Three cables (10, 6 and 5 mm) leave the tail of a drive motor, cross over the top of the turning tyre and rise through a hole above the wheel's centre. We need something to keep them off the tyre.

Take the wheel's centre as datum. The tyre is 250 mm across and 80 mm wide. On the side away from the motor's tail, a steel gear plate stands with its inner face 46 mm from the wheel's middle plane. Two ribs reach from it over the tyre, their inner faces 140 mm apart, 70 mm to each side. The steering gear's underside is 175 mm above the axle. All of these stay fixed to each other; only the wheel turns. The load is the cables' weight and an occasional hand. Dry hall, some dust. 24 a year.

The cables need a floor between them and the tyre, carried from the one side where there is steel. A flat plate does it: 3 mm S235, laser-cut, welded along its edge to the gear plate and painted with it. No bend is needed.

It is 138 mm wide, 1 mm clear of each rib. At the full 140 mm of the gap it would have no play, and would not go in if the ribs were welded on a little close. The ribs' own weld beads lie in the corners against the gear plate, where a square plate would ride on them, so its two back corners are cut off by 10 mm. That leaves 118 mm of edge to weld. It reaches 96 mm from the gear plate, which puts its free edge 50 mm beyond the wheel's middle plane, 10 mm past the tyre's edge. Its two corners there are rounded to 20 mm, but the cables come over the straight edge between them, which the laser leaves sharp enough to chafe through their sheaths. So its upper and lower arrises are rounded to 1 mm before the plate is painted, and the rounding runs on round the corners and along both sides.

I set its underside 130 mm above the axle. That clears the tyre by 5 mm and leaves 42 mm above the plate for the cables to bend upward under the steering gear.

CAD program (CadQuery, mm):

```python
"""Cable guard. x runs along the axle from the wheel's middle plane toward the gear plate; z = 0 is the guard's underside, 130 above the axle."""

import cadquery as cq

GEAR_PLATE = (46, 66)
RIB = (76, 20)
RIB_Y = 80
GUARD = (96, 3)
GUARD_PLAY, BEAD_ROOM, ARRIS = 1, 10, 1  # clear of each rib; cut off the back corners for the ribs' weld beads; rounded for the cables before painting

half = RIB_Y - RIB[1] / 2 - GUARD_PLAY
guard = (
    cq.Workplane("XY", origin=(GEAR_PLATE[0] - GUARD[0], 0, 0))
    .box(GUARD[0], 2 * half, GUARD[1], centered=(False, True, False))
    .edges("|Z and <X")
    .fillet(20)
    .edges("|Z and >X")
    .chamfer(BEAD_ROOM)
    .edges("|Y and <X")
    .fillet(ARRIS)  # runs on round the corners and along the sides
)

result = guard
```
